This post carries the rear leg of a 25 kg drone. Take the floor plate's top face on the post's axis as the datum, with z up and y aft.

The floor plate has a 40.6 hole there. A second plate's underside is at z = 76. Both plates offer M4 screws at (±22, ±20). Below, the post leaves the shell through a rubber grommet at z = −44.5, made for a 40 round.

The leg starts at y = 4, z = −75 and leans aft by 16.3° on its way down. Its spigot is 20 in diameter and 25 long, with an M4 cross thread 12 from its shoulder, entered from the right. The leg comes off for transport.

In a hard landing the ground pushes up with 260 N, 95 behind the post's axis. Rain reaches the lower end. One per aircraft, 40 a year.

The landing gives 260 N × 95 mm = 25 N m, and the two plates, 76 apart, are well placed to take it as a couple. So the post spans both, with a 3 mm flange of 54 by 50 against each and four bosses 10 deep for threaded inserts.

Between and below them it is a 40 tube with a 35 bore. That section has 2,600 mm³, so bending comes to about 10 MPa, which sintered PA12 carries. A machined aluminium post would be stronger than needed and would take several set-ups for the leaning end.

The bore stops at z = −41, so the lower end is solid round the leg's seat. The end face is cut square to the leg, and the 20.3 seat has a lead-in so that the spigot finds it. The cross screw's head sits in a flat-bottomed pocket. Flanges, bosses and the angled seat come out of the powder in one piece, which suits this volume.

CAD program (build123d, mm):

```python
"""Tail post. Spans both plates and reaches through the belly; its end takes the tail leg.
z = 0 lies on the post's axis, 49 above the floor plate's top face."""

import math
from build123d import *

ARM_Z = 460
FLOOR_TOP, RING_UNDER = -49, 27
PLUG_IN = 25
PLUG_SCREW = 12
PLUG_SEAT = 20.3
POST_Y, POST_D, POST_END, POST_BOLTS = 190, 40, -124, (22, 20)
SKID_Y = 285
SKID_CAP_D = 24
CUSHION_H = 12
TAIL_FOOT = Vector(0, POST_Y + 4, ARM_Z + POST_END)
SKID_AT = Vector(0, SKID_Y, SKID_CAP_D / 2 + CUSHION_H)
TAIL_RAKE = math.degrees(math.atan2(SKID_Y - TAIL_FOOT.Y, TAIL_FOOT.Z - SKID_AT.Z))
CLEAR = {2.5: 2.9, 3: 3.4, 4: 4.5, 5: 5.5, 6: 6.6}
UP = (Align.CENTER, Align.CENTER, Align.MIN)
DOWN = (Align.CENTER, Align.CENTER, Align.MAX)


def corners(x, y):
    return [(sx * x, sy * y) for sx in (1, -1) for sy in (1, -1)]


def half_section(points):
    with BuildSketch(Plane.XZ) as section:
        Polygon(*points, align=None)
    return section.sketch


def leg_seat(spot):
    """What a leg plug needs, up from z = 0: its bore with a lead-in, and the cross screw's way along X."""
    bore = PLUG_SEAT / 2
    with BuildPart() as seat:
        revolve(half_section([(0, -1), (bore + 1.6, -1), (bore, 0.6), (bore, PLUG_IN + 1), (0, PLUG_IN + 1)]), Axis.Z)
        with Locations(Plane((0, 0, PLUG_SCREW), z_dir=(1, 0, 0))):
            Cylinder(CLEAR[4] / 2, 30, align=UP)
            with Locations((0, 0, spot)):
                Cylinder(4.2, 10, align=UP)
    return seat.part


end = Plane(Pos(0, TAIL_FOOT.Y - POST_Y, POST_END) * Rot(TAIL_RAKE, 0, 0))
with BuildPart() as post:
    with Locations((0, 0, RING_UNDER)):
        Cylinder(POST_D / 2, RING_UNDER - POST_END + 15, align=DOWN)
    split(bisect_by=end, keep=Keep.TOP)
    for z, way in ((RING_UNDER, -1), (FLOOR_TOP, 1)):
        with BuildSketch(Plane.XY.offset(z)):
            RectangleRounded(2 * POST_BOLTS[0] + 10, 2 * POST_BOLTS[1] + 10, 5)
        extrude(amount=3 * way)
        with BuildSketch(Plane.XY.offset(z)):
            with Locations(*corners(*POST_BOLTS)):
                Circle(4.8)
        extrude(amount=10 * way)
        with BuildSketch(Plane.XY.offset(z)):
            with Locations(*corners(*POST_BOLTS)):
                Circle(2.5)
        extrude(amount=10 * way, mode=Mode.SUBTRACT)
    with Locations((0, 0, RING_UNDER)):
        Cylinder(POST_D / 2 - 2.5, RING_UNDER - POST_END - 34, align=DOWN, mode=Mode.SUBTRACT)
    add(end.location * leg_seat(POST_D / 2 - 2), mode=Mode.SUBTRACT)

result = post.part
```
